- Joins a servo to the back of a planetary reducer and keeps their shafts in line.
- Datum: the reducer's rear face and axis.
- Reducer: spigot 70 mm across, 4 mm high; four M6 threads on a 98 mm circle, at 0, 90, 180 and 270°. Its input sleeve stands 27 mm out, and the sleeve's bore has its floor 3 mm above the face.
- Servo: 100 mm square flange, pilot 95 × 3 mm, four M8 screws on 115 mm at 45°, shaft 40 mm long.
- A 52 mm clamp collar turns on the sleeve. Its screw lies 18 mm beside the axis and 18 mm above the face, and needs a key from outside once the motor is on.
- A plate runs 75 mm above the axis; cover walls stand 76 mm to each side.
- Load: 9.5 N m, and a 4.7 kg motor overhung.
- Dust must stay out of the coupling.
- Yearly need: 360.

The shaft decides the length: 40 mm of it over a floor 3 mm up needs more than 43 mm, so the block is 44 mm thick and leaves 1 mm at the shaft's end.

Loads are small and alignment is everything. The piece is milled from 6061-T6, 116 mm square, with both pilots bored in one set-up. A 70.03 mm bore runs right through: it centres on the reducer's spigot and gives the collar room. A recess of 95.03 mm, 4 mm deep, takes the motor's pilot.

The M6 screws go in first, from the motor's side, down 11 mm wells to seats 10 mm above the reducer's face. Short screws therefore do, and their heads are out of the motor's way. The M8 threads sit at 45° between them, 18 mm deep.

A side hole in line with the collar's screw lets the key through. It is threaded M12 × 1.5 so that a plug can close it against dust.

Without a seal, dust gets in by the M6 wells. They reach 54.5 mm from the axis, the motor's flange covers only 50 mm, and the 1 mm gap under the motor's pilot leads from them to the coupling. A ring of soft closed-cell foam with an adhesive back, 72 mm inside, 86 mm outside and 1.5 mm thick, is therefore stuck on the recess's floor, between the bore and the wells, before the motor goes on; the pilot then presses it to 1 mm and shuts the gap.

The part in CadQuery (millimetres):

```python
"""Motor adapter."""

import math
import cadquery as cq

REDUCER_BACK = 116
REDUCER_SPIGOT = 70
ADAPTER_W, ADAPTER_T, ADAPTER_CORNER, ADAPTER_PCD, ADAPTER_SEAT, ADAPTER_RECESS = 116, 44, 10, 98, 10, 4
COLLAR_W = 16
COLLAR_Z = 126
COLLAR_SCREW_X = 18
PLUG_D, PLUG_PITCH, PLUG_L = 12, 1.5, 12
MOTOR_PILOT = 95
MOTOR_PCD = 115
HEAD_SEAT = {5: (9.5, 5.5), 6: (11, 6.5), 8: (14.5, 8.5)}  # counterbores for cap screws
PITCH = {3: 0.5, 4: 0.7, 5: 0.8, 6: 1, 8: 1.25, 10: 1.5, 12: 1.75}
CLEAR = {3: 3.4, 4: 4.5, 5: 5.5, 6: 6.6, 8: 9}
THREAD_DEPTH = {"bracket": 16, "cover": 10, "edge": 14, "reducer": 16, "motor": 18, "stud": 20.5, "wrist": 7, "port": 8, "clip": 10, "tool": 7}
LEAD_IN = 0.5
SEAT_PLAY = 0.03


def polar(radius, angle):
    return radius * math.cos(math.radians(angle)), radius * math.sin(math.radians(angle))


def ring_of(pcd, count, start=0):
    return [polar(pcd / 2, start + 360 * k / count) for k in range(count)]


def tapped(wp, d, depth):
    """A blind thread, drilled three pitches deeper."""
    return wp.cboreHole(round(d - PITCH[d], 1), d, depth, depth=depth + 3 * PITCH[d])


ADAPTER_SCREWS, MOTOR_SCREWS = ring_of(ADAPTER_PCD, 4), ring_of(MOTOR_PCD, 4, 45)
PLUG_PLACE = cq.Workplane("XZ", origin=(COLLAR_SCREW_X, -ADAPTER_W / 2, COLLAR_Z + COLLAR_W / 2 - REDUCER_BACK))

adapter = (
    cq.Workplane("XY")
    .rect(ADAPTER_W, ADAPTER_W)
    .extrude(ADAPTER_T)
    .edges("|Z")
    .chamfer(ADAPTER_CORNER)
    .faces(">Z")
    .workplane(origin=(0, 0, ADAPTER_T))
    # a foam ring on the recess floor, 72 x 86 x 1.5, keeps out dust from the M6 wells
    .cboreHole(REDUCER_SPIGOT + SEAT_PLAY, MOTOR_PILOT + SEAT_PLAY, ADAPTER_RECESS)
    .faces("<Z or >Z")
    .edges("%CIRCLE")
    .chamfer(LEAD_IN)
)

adapter = (
    adapter.faces(">Z")
    .workplane(origin=(0, 0, ADAPTER_T))
    .pushPoints(ADAPTER_SCREWS)
    .cboreHole(CLEAR[6], HEAD_SEAT[6][0], ADAPTER_T - ADAPTER_SEAT)
)
adapter = tapped(
    adapter.faces(">Z").workplane(origin=(0, 0, ADAPTER_T)).pushPoints(MOTOR_SCREWS),
    8,
    THREAD_DEPTH["motor"],
)

adapter = adapter.copyWorkplane(PLUG_PLACE).cboreHole(
    PLUG_D - PLUG_PITCH, PLUG_D, PLUG_L + 3, depth=ADAPTER_W / 2 - 15
)

result = adapter
```
